This wheel takes the drive round the corner in a right-angle gear motor. The datum is the point where its axis crosses the pinion's at 90°; x runs along the wheel's shaft.

The pinion has 12 spiral bevel teeth: module 2.5 at the heel, 14 mm face, 30° right-hand spiral, profile shift +0.3. The reduction is 2.58.

The shaft offers a 20 mm seat with a 6 x 6 x 18 mm key, between a 29.6 mm shoulder at x = 13 and a taper bearing at x = 34.5, whose cone is 25.8 mm across its face. The seat measures 20.04 mm up to x = 29, for a press fit, and 19.96 mm beyond. Another gear turns just below x = 7.5. A 48 mm collar on a parallel shaft 66.2 mm away limits the radius to 42 mm. The wheel goes in through a 55 x 140 mm opening.

It carries up to 91 Nm at 158 rpm, both ways, in an oil bath. We make 3,000 a year and cannot grind or lap teeth after hardening.

A reduction of 2.58 from 12 teeth needs 31. At module 2.5 the wheel is 78.5 mm across its tips and clears the neighbouring collar by 3 mm.

At 91 Nm the teeth carry 91/0.0322 = 2,800 N at mid-face. They are 16MnCr5, case-hardened, with flanks left as hardened. The blank is turned, the left-hand spiral teeth are cut, the keyway is broached, and the seats are ground after hardening. The profile shift is -0.3 to match the pinion.

The teeth reach forward to x = 9.1, which leaves 1.6 mm to the gear beside them. The hub face is sunk back to x = 13, so the shaft's shoulder fits inside the ring of teeth. Behind the tooth roots at the heel there is about 5 mm of metal.

The hub is 35 mm across and narrows to 25 mm over its last 3 mm, so that it touches only the bearing's cone.

At 91 Nm the key alone would bear 9,100/(12 x 2.5) = 300 MPa, too much for a drive that reverses. So the 20 mm bore is pressed on the 20.04 mm seat. Reckoned with the 35 mm hub, that gives 139 MPa over 820 mm², which at a friction of 0.1 holds 114 Nm.

The part in CadQuery (millimetres):

```python
"""Bevel wheel, turned about Z: the brief's x is z here, from the same origin."""

import cadquery as cq
from math import acos, asin, atan, cos, degrees, hypot, pi, radians, sin, tan

CORNER = 0.8
PRESSURE_ANGLE, BACKLASH = 20, 0.08  # backlash: 1.5 times this is taken off each tooth at the heel
BEVEL_MODULE, BEVEL_PINION_TEETH, BEVEL_WHEEL_TEETH = 2.5, 12, 31
BEVEL_FACE, BEVEL_SPIRAL, BEVEL_SHIFT = 14, 30, 0.3
BEVEL_ADDENDUM, BEVEL_DEDENDUM = 0.85, 1.05  # in modules
CONE_LENGTH = BEVEL_MODULE * hypot(BEVEL_PINION_TEETH, BEVEL_WHEEL_TEETH) / 2
KEY6 = (6, 6, 18, 3.5, 2.8)
CROSS_BEARING_X = 34.5
BEVEL_SEAT = 20
BEVEL_HUB_X = 13


def polar(radius, angle):
    return radius * cos(angle), radius * sin(angle)


def turned(profile):
    """The solid of a closed profile of (radius, z) about Z."""
    return cq.Workplane("XZ").polyline(profile).close().revolve(360, (0, 0, 0), (0, 1, 0))


def hub_keyway(bore, key):
    return cq.Workplane("XY").box(bore / 2 + key[4], key[0], 100, centered=(False, True, True))


def bevel_cones(teeth):
    """Half angles of the pitch, tip and root cones, which share their apex."""
    pitch = asin(BEVEL_MODULE * teeth / 2 / CONE_LENGTH)
    shift = BEVEL_SHIFT if teeth == BEVEL_PINION_TEETH else -BEVEL_SHIFT
    module = BEVEL_MODULE / CONE_LENGTH
    return pitch, pitch + (BEVEL_ADDENDUM + shift) * module, pitch - (BEVEL_DEDENDUM - shift) * module


def on_cone(length, angle):
    return length * sin(angle), length * cos(angle)


def bevel_gap(teeth):
    """One gap of a spiral bevel gear with spherical involute flanks, along +X at mid face; the apex is the origin."""
    pitch, tip, root = bevel_cones(teeth)
    hand = 1 if teeth == BEVEL_PINION_TEETH else -1
    pressure = atan(tan(radians(PRESSURE_ANGLE)) / cos(radians(BEVEL_SPIRAL)))
    base = asin(sin(pitch) * cos(pressure))

    def involute(angle):
        angle = max(angle, base)
        return acos(cos(angle) / cos(base)) / sin(base) - acos(tan(base) / tan(angle))

    at_pitch = (pi / 2 - 2 * hand * BEVEL_SHIFT * tan(pressure) + 1.5 * BACKLASH / BEVEL_MODULE) / teeth
    angles = [root + (tip - root) * k / 4.8 for k in range(6)]
    flank = [cq.Vector(*polar(sin(a), at_pitch + involute(a) - involute(pitch)), cos(a)) for a in angles]
    along = cq.Vector(sin(pitch), 0, cos(pitch))
    sections = []
    for step in range(-12, 13, 6):
        length = CONE_LENGTH - BEVEL_FACE / 2 + step
        spiral = hand * tan(radians(BEVEL_SPIRAL)) * step / (CONE_LENGTH - BEVEL_FACE / 2) / sin(pitch)
        left = [p * (length / p.dot(along)) for p in flank]
        right = [cq.Vector(p.x, -p.y, p.z) for p in left]
        clear = along * length + cq.Vector(cos(pitch), 0, -sin(pitch)) * (length * (tip - pitch + 0.02))
        edges = [
            cq.Edge.makeSpline(left),
            cq.Edge.makeThreePointArc(left[-1], clear, right[-1]),
            cq.Edge.makeSpline(right[::-1]),
            cq.Edge.makeLine(right[0], left[0]),
        ]
        section = cq.Wire.assembleEdges(edges)
        sections.append(section.rotate(cq.Vector(0, 0, 0), cq.Vector(0, 0, 1), degrees(spiral)))
    return cq.Solid.makeLoft(sections)


def bevel_blank(teeth):
    """Corners of the toothed rim as (radius, z): root and tip at the toe, tip and root at the heel."""
    _, tip, root = bevel_cones(teeth)
    toe = CONE_LENGTH - BEVEL_FACE
    return on_cone(toe, root - 0.03), on_cone(toe, tip), on_cone(CONE_LENGTH, tip), on_cone(CONE_LENGTH, root - 0.03)


def keyed_bore(bore, key, start, end):
    """A hub's bore with its two chamfers, and its keyway."""
    r = bore / 2
    profile = [(0, start), (r + CORNER, start), (r, start + CORNER), (r, end - CORNER), (r + CORNER, end), (0, end)]
    return turned(profile).union(hub_keyway(bore, key))


def bevel_wheel_profile():
    toe_root, toe, heel, _ = bevel_blank(BEVEL_WHEEL_TEETH)
    return [
        (0, BEVEL_HUB_X),
        (toe_root[0] - 2, BEVEL_HUB_X),
        toe,
        heel,
        (heel[0], 24),
        (21, 26),
        (17.5, 29),
        (17.5, CROSS_BEARING_X - 3),
        (12.5, CROSS_BEARING_X),
        (0, CROSS_BEARING_X),
    ]


gap = bevel_gap(BEVEL_WHEEL_TEETH)
gaps = cq.Workplane("XY").polarArray(0, 0, 360, BEVEL_WHEEL_TEETH).eachpoint(lambda loc: gap.moved(loc))

result = (
    turned(bevel_wheel_profile())
    .cut(gaps)
    .cut(keyed_bore(BEVEL_SEAT, KEY6, BEVEL_HUB_X, CROSS_BEARING_X))
)
```
